At the heart of each universal joint in a van's propeller shaft, one piece links two yokes at right angles. Positions are from its centre, alike on all four sides:

- 23 needles, 2.5 x 11.8 mm, run in a race of 21 mm bore, centred at 26 mm.
- A thrust washer's face lies at 32 mm.
- One seal lip rubs on a round surface at 17.6 to 17.9 mm. A second presses on a flat face at 16 mm, between diameters 19.6 and 21.3.
- The yoke's ears have 26 mm bores and stand 49 mm apart. The piece is tilted in through them.

Each bearing pushes sideways with 12.1 kN at full torque, or 24.1 kN when a clutch is dropped. The joint rocks once a turn at up to 4,000 rpm. It is never regreased, so store grease here. Quantity: 40,000 a year.

Needles roll directly on this piece, so it needs a hard skin over a tough core: forged 16MnCr5, case-hardened to 60 HRC and ground.

The race less two needles and 0.05 mm of play gives trunnions of 15.95 mm. They end at 31.99, leaving 0.02 mm of end play along each axis. The 22 mm arms pass into the 26 mm bores when the cross is tilted in, and their ground ends at 16 mm serve the outer seal lip.

Bending is worst at the trunnion's root, where an R1.2 radius ends just short of the inner lip's track. Nominal stress there is 12,060 × 8.8 / 398 = 267 MPa. The radius raises this, and its fatigue life is to be tested.

A grease pocket, 7 mm across and 12 deep, stops 1.5 mm short of that radius. The arms join a 34 mm body, 24 thick, with R3, because torque prises neighbouring arms apart.

The model, in CadQuery:

```python
"""Cross."""

import math
import cadquery as cq

SPAN = 72
CUP_BORE = 21
CUP_FLOOR = 3
NEEDLE_D = 2.5
WASHER_T = 1
RADIAL_PLAY, END_PLAY = 0.05, 0.02
ARM_D, SHOULDER, BODY_D, BODY_T, BODY_R = 22, 16, 34, 24, 10
CROTCH_R = 3  # the torque prises neighbouring arms apart, so each runs round into the body
TRUNNION_CHAMFER, ROOT_R = 0.5, 1.2
POCKET_D, POCKET_L = 7, 12  # holds the grease for life, and ends short of the trunnion's root
TRUNNION_D = CUP_BORE - 2 * NEEDLE_D - RADIAL_PLAY
WASHER_AT = SPAN / 2 - CUP_FLOOR - WASHER_T
TRUNNION_END = WASHER_AT - END_PLAY / 2


def drill_point(d, angle=140):
    return d / 2 / math.tan(math.radians(angle / 2))


def make_cross_body(reach):
    """A rounded disc with four round arms, as forged between dies that part at X = 0."""
    body = (
        cq.Workplane("YZ")
        .cylinder(BODY_T, BODY_D / 2)
        .edges("%CIRCLE")
        .fillet(BODY_R)
        .rotate((0, 0, 0), (1, 0, 0), 45)
    )
    arms = cq.Workplane("XY").cylinder(2 * reach, ARM_D / 2)
    # each pair of arms is added along Z, then the body is turned a quarter for the next
    for _ in range(2):
        body = (
            body.union(arms)
            .edges("%BSPLINE")
            .filter(lambda e: abs(e.Center().z) > abs(e.Center().y))
            .fillet(CROTCH_R)
            .rotate((0, 0, 0), (1, 0, 0), 90)
        )
    return body


r, floor = TRUNNION_D / 2, TRUNNION_END - POCKET_L
root_mid = ROOT_R * (1 - math.sqrt(0.5))
trunnion = (
    cq.Workplane("XZ")
    .moveTo(r + ROOT_R, SHOULDER)
    .threePointArc((r + root_mid, SHOULDER + root_mid), (r, SHOULDER + ROOT_R))
    .lineTo(r, TRUNNION_END - TRUNNION_CHAMFER)
    .lineTo(r - TRUNNION_CHAMFER, TRUNNION_END)
    .lineTo(POCKET_D / 2, TRUNNION_END)
    .lineTo(POCKET_D / 2, floor)
    .lineTo(0, floor - drill_point(POCKET_D))
    .lineTo(0, SHOULDER)
    .close()
    .revolve(360, (0, 0), (0, 1))
)

cross = make_cross_body(SHOULDER)
for angle in (0, 90, 180, 270):
    cross = cross.union(trunnion.rotate((0, 0, 0), (1, 0, 0), angle))

result = cross
```
